Cover the bend in a robot's arm so that it looks like an elbow; it carries no load. The arm inside is a steel tube of 25 mm diameter that comes down, turns through 90 degrees on a 50 mm centre-line radius and runs forward. The datum is the point where its two straight axes would cross. A shell for the upper arm and one for the forearm end 26 mm from that point, each 57 mm across, with a spigot of 49.7 mm that projects 2 mm further in. In the crook, where they would overlap, the two shells are mitred and meet. A 5 mm lead follows the outside of the bend, 17 mm from the tube's axis. The cover must go on after the tube is bent, and is glued to both shells. Guests see it closely.

A ball looks right from every side and meets both arm shells in a circle. I print it in ABS, resting on one of its flat seats, then fill and paint it.

The ball is 78 mm across, cut flat 26 mm from its centre on top and in front. Each flat has a 50 mm opening for the spigot and leaves a rim about 4 mm wide for the shell to stand on. The wall is 4.8 mm. With half of that the hollow would already be 51.5 mm wide at the flat, and the spigot would find no seat.

Without a slot the bridge between the ball's two openings would be a sliver, 1 mm thick in the middle. A 22 mm slot therefore joins the two openings across the inside of the crook, and the stubs left at its sides are about 3.5 mm thick at their ends. A 27 mm slot would let the ball be pushed onto the bend from behind, but the mitre of the arm shells covers only 23.3 mm, and guests would see a hole at each side, 1.8 mm long and up to 1.3 mm wide. The 22 mm slot lies wholly under the mitre.

The 25 mm tube doesn't pass through that slot, so the ball is threaded on from an end of the tube, before the arm shells, which then hold it. I ask for the assembly steps to show it this way. The straight part of the tube is the tightest: it crosses the two openings at 45 degrees, and there they leave it 31 mm. The hollow leaves room for the lead.

The part in CadQuery (millimetres):

```python
"""Elbow. A ball that is threaded onto the bent arm tube from one end."""

import cadquery as cq

PRINT_WALL = 2.4
ELBOW_R, ELBOW_CUT = 39, 26
ELBOW_SEAT = 25
ELBOW_SLOT = 22  # the mitre of the arm shells covers 23.3

BLOCK = 3 * ELBOW_R

elbow = (
    cq.Workplane("YZ")
    .sphere(ELBOW_R)
    .cut(cq.Workplane("YZ").sphere(ELBOW_R - 2 * PRINT_WALL))
    .intersect(
        cq.Workplane("XY")
        .box(BLOCK, BLOCK, BLOCK, centered=(True, False, False))
        .translate((0, -ELBOW_CUT, ELBOW_CUT - BLOCK))
    )
)
for plane in ("XY", "XZ"):
    elbow = elbow.cut(cq.Workplane(plane).circle(ELBOW_SEAT).extrude(ELBOW_R))
elbow = elbow.cut(
    cq.Workplane("XY")
    .box(ELBOW_SLOT, ELBOW_R, ELBOW_R, centered=(True, False, False))
    .translate((0, -ELBOW_R, 0))
)

result = elbow
```
